A toy car turns by running its front wheels at different speeds, so its free-rolling rear wheels must slip sideways. We need the rear tyre.

- Friction on floors: about 0.3, against 0.7 for the soft front tyres. It should still look like a treaded tyre.
- Outside diameter: 40 mm, fixed by the car's height.
- Rim: a 36 mm seat, 6.3 mm wide between two rows of four lugs. Each lug spans 44 degrees. Outboard lugs reach radius 18.9 mm, inboard ones 18.3 mm.
- It goes on by hand from inboard and must click in, although moulded lengths scatter by up to 0.25 mm in total.
- The body's arch has a radius of 23.2 mm.
- Load: 8 N radially when a hand leans on the car.
- Dry floors, 0 to 35 °C; 200,000 a year.

Low friction decides the material: HDPE is slippery, and it stretches enough to snap on. Passing the inboard lugs takes 0.3 / 18 = 1.7%.

A tyre as wide as the channel might not click in. I keep the tread 6.3 mm wide but sink a recess 0.25 mm deep and 37 mm across into the inboard face. The lugs catch on its floor, 6.05 mm from the other face, so the worst scatter just uses up the room. A cone at the outboard edge leads the tyre over the lugs.

Inside, the tyre is hollow between two beads 0.9 mm wide, with a 1.2 mm wall at the crown. The moulding is stripped off a one-piece core, which stretches the beads by about 4%.

Two staggered rows of 36 slanted grooves, 0.4 mm deep, make the tread. Their flared sides let the mould's slides withdraw.

The model, in CadQuery:

```python
"""Rear tyre. Hard, so that it slides in a turn, with a lead-in and a recess for the rim's inner lugs."""

from math import radians, tan
import cadquery as cq

TYRE_D = 40
SIDES = (1, -1)  # left, right
DRAFT = 0.6
RIM_W = 8.2
RIM_R = 18
RIM_WALL = 0.95
INNER_LUG_R = 18.3
SNAP_ROOM, RECESS_R = 0.25, INNER_LUG_R + 0.2  # a recess in the hard tyre's inner face gives it room to click in behind those lugs
TYRE_W = RIM_W - 2 * RIM_WALL
TREADS = 36
TREAD_DEPTH = 0.4
HARD_TYRE_WALL = 1.2
CROWN_DROP, TREAD_W, TREAD_SLANT, TREAD_FLARE = 0.6, 1.05, 30, 44


def post(x, y, z0, z1, d, draft=DRAFT):
    """A round pin of diameter d at z0 that narrows toward z1 (widens, with a negative draft)."""
    height = abs(z1 - z0)
    return cq.Solid.makeCone(d / 2, d / 2 - height * tan(radians(draft)), height, cq.Vector(x, y, z0), cq.Vector(0, 0, z1 - z0))


def tyre_section(seat, drop=0):
    r, half = TYRE_D / 2 - drop, TYRE_W / 2
    side = r - CROWN_DROP
    return (
        cq.Workplane("XZ")
        .moveTo(side, -half)
        .threePointArc((r, 0), (side, half))
        .lineTo(seat, half)
        .lineTo(seat, -half)
        .close()
    )


def tyre_hollow(seat, wall, recess=0):
    """The room between a tyre's two beads. Behind a recess the inner bead stands back, and keeps its width."""
    crest, bead = TYRE_D / 2 - wall, TYRE_W / 2 - 0.9
    return (
        cq.Workplane("XZ")
        .moveTo(RIM_R + 0.3, recess - bead)
        .threePointArc((crest, recess / 2), (RIM_R + 0.3, bead))
        .lineTo(seat - 1, bead)
        .lineTo(seat - 1, recess - bead)
        .close()
        .revolve(360, (0, 0, 0), (0, 1, 0))
    )


def lug_recess(depth):
    """A drafted step in a tyre's inner face, whose floor catches behind the rim's inner lugs."""
    return post(0, 0, depth - TYRE_W / 2, -TYRE_W / 2, 2 * RECESS_R, -5)


def tread_groove():
    """One slanted groove from the crown to the shoulder, with flared sides that let the mould's slides go."""
    half, ends = TYRE_W / 2, []
    for z, r in ((0.1, TYRE_D / 2 + 0.05), (half + 0.3, TYRE_D / 2 - CROWN_DROP)):
        y = z * tan(radians(TREAD_SLANT)) - 0.9
        flank = [(r + up, TREAD_W / 2 + up * tan(radians(TREAD_FLARE))) for up in (-0.5, 0.3)]
        points = [cq.Vector(x, y + way * w, z) for way in SIDES for x, w in flank[::way]]
        ends.append(cq.Wire.makePolygon(points, close=True))
    return cq.Solid.makeLoft(ends, True)


def treaded_ring(seat, wall, recess=0):
    """A hollow tyre with two staggered rows of slanted grooves, the same at the front and the rear."""
    groove = tread_groove()
    grooves = [
        row.rotate(cq.Vector(0, 0, 0), cq.Vector(0, 0, 1), 360 * (k + stagger) / TREADS)
        for row, stagger in ((groove, 0), (groove.mirror("XY"), 0.5))
        for k in range(TREADS)
    ]
    return (
        tyre_section(seat)
        .revolve(360, (0, 0, 0), (0, 1, 0))
        .cut(cq.Compound.makeCompound(grooves))
        .union(tyre_section(seat, TREAD_DEPTH).revolve(360, (0, 0, 0), (0, 1, 0)))
        .cut(tyre_hollow(seat, wall, recess))
    )


ring = treaded_ring(RIM_R, HARD_TYRE_WALL, SNAP_ROOM)
tyre = (
    ring.cut(lug_recess(SNAP_ROOM))
    .cut(post(0, 0, SNAP_ROOM - TYRE_W / 2, TYRE_W / 2, 2 * RIM_R, -DRAFT))
    .cut(post(0, 0, TYRE_W / 2, TYRE_W / 2 - 0.6, 2 * INNER_LUG_R, 35))
)

result = tyre
```
